The bell is the rotating top of a quadcopter's outrunner motor. It joins shaft, magnet ring and propeller, and 8,000 are needed a year. Heights are from the upper bearing's top face. The bell rests on that bearing's inner ring, 2.9 mm across, and holds a 2 mm steel shaft for good; the shaft is 2.018 mm in the boss, for a press fit (H7/s6). A steel ring, 22.4 mm outside and 20.8 inside, hangs from it with its upper edge 1.0 up; 14 magnets, each 3.6 mm wide, are glued evenly inside the ring with their tops 0.1 up. Fixed windings reach 1.05 up between radii of 4.8 and 8.1 mm. The propeller sits 3.8 up on a 12 mm face, centred by the shaft's 1.5 mm upper end, with two M2 screws 5 mm apart that enter 2.4 mm. It pulls up with 5.5 N and takes 0.055 N m. Speed is up to 58,000 rpm, unloaded on a full 16.8 V battery, and the windings need cooling air.

At 58,000 rpm the rim runs at 68 m/s, so the bell must be light, strong and true. I turn it from 7075-T6, with bore, spigot and propeller face on one axis, and then mill the openings.

A central boss 8.8 mm across gives the shaft a 3.8 mm long bore and the propeller screws 3.3 mm of thread. The torque loads each screw with 0.055 / (2 x 0.0025) = 11 N, which is little. A short 2.9 mm nose touches only the bearing's inner ring.

The spigot is 20.78 mm across and centres the steel ring over 1.9 mm. Fourteen notches of 3.7 mm space the magnets while the glue sets.

Five windows let air through to the windings. The spokes between them carry the torque, about 1.3 N each, and have a small hole each. The roof clears the windings by 0.45 mm, and a groove round the boss thins the cone further.

The part in CadQuery (millimetres):

```python
"""Bell. The upper bearing's top face is at z = 9 (TUBE_H); the propeller's side is up."""

import cadquery as cq

M2 = 2
TUBE_H = 9
BEARING_SPLIT = 2.9
POLES = 14
MAGNET_W = 3.6
BELL_D = 22.4
RING_Z = 4.2
RING_H = 5.8
SPIGOT_D, SPIGOT_ID, SPIGOT_Z = 20.78, 19.2, 8.1
NOTCH_W, MAGNET_Z = MAGNET_W + 0.1, 9.1  # a notch in the spigot places each magnet
BELL_RIM, BELL_EDGE, BELL_ROOF, BELL_BOSS, BELL_BOSS_Z, SEAT_Z = 11.2, 0.5, 10.5, 8.8, 9.5, 12.8
BELL_VAULT = (BELL_BOSS / 2 + 3, 11.3)  # a groove round the boss keeps the cone thin
SPOKES, WINDOW_R, WINDOW_BEVEL, BELL_HOLE = 5, 0.8, 0.25, (7.7, 1.3)
BELL_WINDOW = [(6.3, -1.6), (8.5, -4.6), (10, 0), (8.5, 4.6), (6.3, 1.6)]
WINDOW_BOW = 8  # radius of the window's outer corner
SHAFT_D = 2
HUB_D = 12
PROP_SCREWS = 5  # T mount: a 1.5 mm shaft, and two M2 screws 5 apart


def bell_window():
    sketch = (
        cq.Sketch()
        .polygon([*BELL_WINDOW, BELL_WINDOW[0]])
        .vertices(">X")
        .fillet(WINDOW_BOW)
        .reset()
        .vertices("<X or <Y or >Y")
        .fillet(WINDOW_R)
        .reset()
    )
    return cq.Workplane("XY").placeSketch(sketch).extrude(SEAT_Z)


rim, nose = RING_Z + RING_H, BEARING_SPLIT / 2

# The section (radius, height), turned about the shaft
bell = (
    cq.Workplane("XZ")
    .polyline([
        (SHAFT_D / 2, TUBE_H),
        (nose, TUBE_H),
        (nose, BELL_BOSS_Z),
        (BELL_BOSS / 2, BELL_BOSS_Z),
        (BELL_BOSS / 2, BELL_VAULT[1]),
        BELL_VAULT,
        (BELL_VAULT[0], BELL_ROOF),
        (SPIGOT_ID / 2, BELL_ROOF),
        (SPIGOT_ID / 2, SPIGOT_Z),
        (SPIGOT_D / 2 - 0.2, SPIGOT_Z),
        (SPIGOT_D / 2, SPIGOT_Z + 0.2),
        (SPIGOT_D / 2, rim),
        (BELL_D / 2, rim),
        (BELL_D / 2, BELL_RIM - BELL_EDGE),
        (BELL_D / 2 - BELL_EDGE, BELL_RIM),
        (HUB_D / 2, SEAT_Z),
        (SHAFT_D / 2, SEAT_Z),
    ])
    .close()
    .revolve(360, (0, 0, 0), (0, 1, 0))
)

# Windows between the spokes, bevelled where they break through the cone
window = bell_window()
for i in range(SPOKES):
    bell = bell.cut(window.rotate((0, 0, 0), (0, 0, 1), i * 360 / SPOKES))
bell = (
    bell.faces("%CONE")
    .edges()
    .filter(lambda edge: edge.geomType() not in ("CIRCLE", "LINE"))
    .chamfer(WINDOW_BEVEL)
)

# Magnet notches
notches = (
    cq.Workplane("XY")
    .polarArray(SPIGOT_D / 2, 0, 360, POLES)
    .rect(3, NOTCH_W)
    .extrude(MAGNET_Z)
)
bell = bell.cut(notches)

# Holes in the spokes, and the propeller's screws
result = (
    bell.copyWorkplane(cq.Workplane("XY", origin=(0, 0, SEAT_Z)))
    .polarArray(BELL_HOLE[0], 180 / SPOKES, 360, SPOKES)
    .hole(BELL_HOLE[1])
    .copyWorkplane(cq.Workplane("XY", origin=(0, 0, SEAT_Z)))
    .polarArray(PROP_SCREWS / 2, 0, 360, 2)
    .hole(M2)
)
```
